Sits between a 12 V motor and a gear pump, closing the pump and carrying its shaft. Datum: shaft axis at the pump joint; x sideways, y up, z towards the pump body, so the plate lies at negative z.

- Pump body: four M4 × 20 socket screws at (±21, ±15), 4 mm dowels at (0, 25) and (−10, −23). Up to 25 bar acts inside a 35 mm circle centred at x 6.5.
- Shaft: 6 mm, in a pressed bush 8 mm outside and 6 mm long, loaded with about 95 N. It is hollow, and drains the blind bush pocket in the pump body through a 1.5 mm cross hole at z −7.2.
- Lip seal 6 × 16 × 7 keeps oil from the motor. It may see tank pressure only.
- Motor: spigot 24 × 2 mm, two M4 tie screws at (±27, 0) that enter 10 mm.
- Suction tube, M8 × 1, from below at x 11, z −9. It feeds the pump's inlet at (11, −11).
- When the pump runs backwards and starves, a 5 mm spring-loaded ball must admit suction oil at (11, 11).
- 5,000 a year; salt air.

The plate has to line up bush, seal and motor, so those bores are turned in one chucking from 6061 bar. Anodising protects the outside, with the fits masked.

The stack along the axis sets the 18 mm thickness: 7 mm for the bush, 1 mm of drain room, 7.5 mm for the seal and 2.5 mm for the spigot. A 1.5 mm hole leads from the drain room to the pump's inlet side, so the seal sees tank pressure.

One drilling from a flat on the underside feeds both the inlet and the make-up ball. It starts as the M8 thread, narrows to 5 mm at the inlet, and runs on at 3.5 mm to the ball's 3 mm seat. It passes the seal bore with 1.25 mm of wall.

The screw heads sink 6 mm, so the motor sits flat over them, and 8 mm of thread enters the body. The bush bears 95 / (6 × 6) = 2.6 N/mm².

The part in CadQuery (millimetres):

```python
"""Bearing plate."""

import cadquery as cq
from math import radians, tan

PUMP_D = 64
PLATE_L = 18
BREAK = 0.5
BUSH_D = 8
DOWEL_D = 4
DOWEL_DEPTH = 6.2
DOWELS = [(0, 25), (-10, -23)]
DOWEL_SLIPS = (4.02, 4.08)  # the first hole locates; the second takes up the scatter of their spacing
PUMP_SCREWS = [(x, y) for x in (-21, 21) for y in (-15, 15)]
TIE_SCREWS = [(-27, 0), (27, 0)]
M4 = 4
M4_CORE = 3.3
M4_CLEAR = 4.5
M4_THREAD = 11
M4_DRILL = 13
HEAD_BORE = 8
HEAD_DEPTH = 6
SEAL_D = 16
SEAL_Z = -8
DRAIN_ROOM_D = 14
DRAIN_ROOM_Z = -7
DRAIN_D = 1.5
DRAIN_AT = (4.6, -3.9)
SPIGOT_D = 24
SPIGOT_H = 2
RECESS_Z = SPIGOT_H + 0.5 - PLATE_L
GALLERY_D = 3
REAM_STOCK, REAM_RUNOUT = 0.2, 0.6
INLET_AT = (11, -11)
INLET_D = 4
CHECK_AT = (INLET_AT[0], -INLET_AT[1])
PICKUP_FLAT = 27.5
PICKUP_Z = -9
PICKUP_D = 8
PICKUP_BORE = 5
PICKUP_THREAD = 11
PICKUP_DRILL, SUCTION_DEPTH = PICKUP_THREAD + 2, PICKUP_FLAT + INLET_AT[1] + 1
BALL_BORE = 6
FINE_PITCH = 1
CHECK_SEAT = 4.5
BYPASS_D = 3.5
BYPASS_DEPTH = PICKUP_FLAT + CHECK_AT[1] + 1
PICKUP = (INLET_AT[0], -PICKUP_FLAT, PICKUP_Z)


def slope(height, angle):
    return height * tan(radians(angle))


def half_section(*points):
    """The section of a round piece, from (diameter, z) corners."""
    return cq.Workplane("XZ").polyline([(d / 2, z) for d, z in points]).close()


def stepped_hole(*steps):
    """A hole down from z = 0 in (diameter, depth) steps, ending in a 140 degree point."""
    corners, top = [(0, 0)], 0
    for d, depth in steps:
        corners += [(d, -top), (d, -depth)]
        top = depth
    return half_section(*corners, (0, -top - slope(d / 2, 20))).revolve(360, (0, 0, 0), (0, 1, 0))


def reamed(d, depth):
    """The steps of a reamed blind hole: the drill goes a little deeper."""
    return (d, depth), (round(d - REAM_STOCK, 1), depth + REAM_RUNOUT)


plate = cq.Workplane("XY").circle(PUMP_D / 2).extrude(-PLATE_L)
plate = plate.cut(
    half_section((0, 0), (BUSH_D, 0), (BUSH_D, DRAIN_ROOM_Z), (DRAIN_ROOM_D, DRAIN_ROOM_Z), (DRAIN_ROOM_D, SEAL_Z), (SEAL_D, SEAL_Z),
                 (SEAL_D, RECESS_Z), (SPIGOT_D, RECESS_Z), (SPIGOT_D, -PLATE_L), (0, -PLATE_L))
    .revolve(360, (0, 0, 0), (0, 1, 0))
)
mouths = {(PUMP_D, 0), (PUMP_D, -PLATE_L), (SPIGOT_D, -PLATE_L), (SEAL_D, RECESS_Z), (BUSH_D, DRAIN_ROOM_Z)}
plate = (
    plate.edges("%CIRCLE")
    .filter(lambda e: (round(2 * e.radius(), 2), round(e.Center().z, 2)) in mouths)
    .chamfer(BREAK)
)

plate = plate.cut(cq.Workplane("XZ", origin=PICKUP).rect(PUMP_D, 2 * PLATE_L).extrude(5))
for hole in (
    stepped_hole((PICKUP_D, PICKUP_THREAD), (PICKUP_D - FINE_PITCH, PICKUP_DRILL), (PICKUP_BORE, SUCTION_DEPTH)),
    stepped_hole((BYPASS_D, BYPASS_DEPTH)),
):
    plate = plate.cut(hole.rotate((0, 0, 0), (1, 0, 0), 90).translate(PICKUP))

# the make-up ball's chamber and seat
plate = plate.cut(stepped_hole((BALL_BORE, CHECK_SEAT), (GALLERY_D, -PICKUP_Z)).translate((*CHECK_AT, 0)))
plate = plate.cut(stepped_hole((INLET_D, -PICKUP_Z)).translate((*INLET_AT, 0)))
# drains the lip seal and the hollow shaft to the inlet
plate = plate.cut(cq.Workplane("XY").moveTo(*DRAIN_AT).circle(DRAIN_D / 2).extrude(SEAL_Z))
for at, slip in zip(DOWELS, DOWEL_SLIPS):
    plate = plate.cut(stepped_hole((slip, DOWEL_DEPTH), reamed(DOWEL_D, DOWEL_DEPTH)[1]).translate((*at, 0)))

plate = (
    plate.faces("<Z").workplane(origin=(0, 0, -PLATE_L))
    .pushPoints(PUMP_SCREWS)
    .cboreHole(M4_CLEAR, HEAD_BORE, HEAD_DEPTH)
)
tie_hole = stepped_hole((M4, M4_THREAD), (M4_CORE, M4_DRILL)).rotate((0, 0, 0), (1, 0, 0), 180)
for at in TIE_SCREWS:
    plate = plate.cut(tie_hole.translate((*at, -PLATE_L)))

result = plate
```
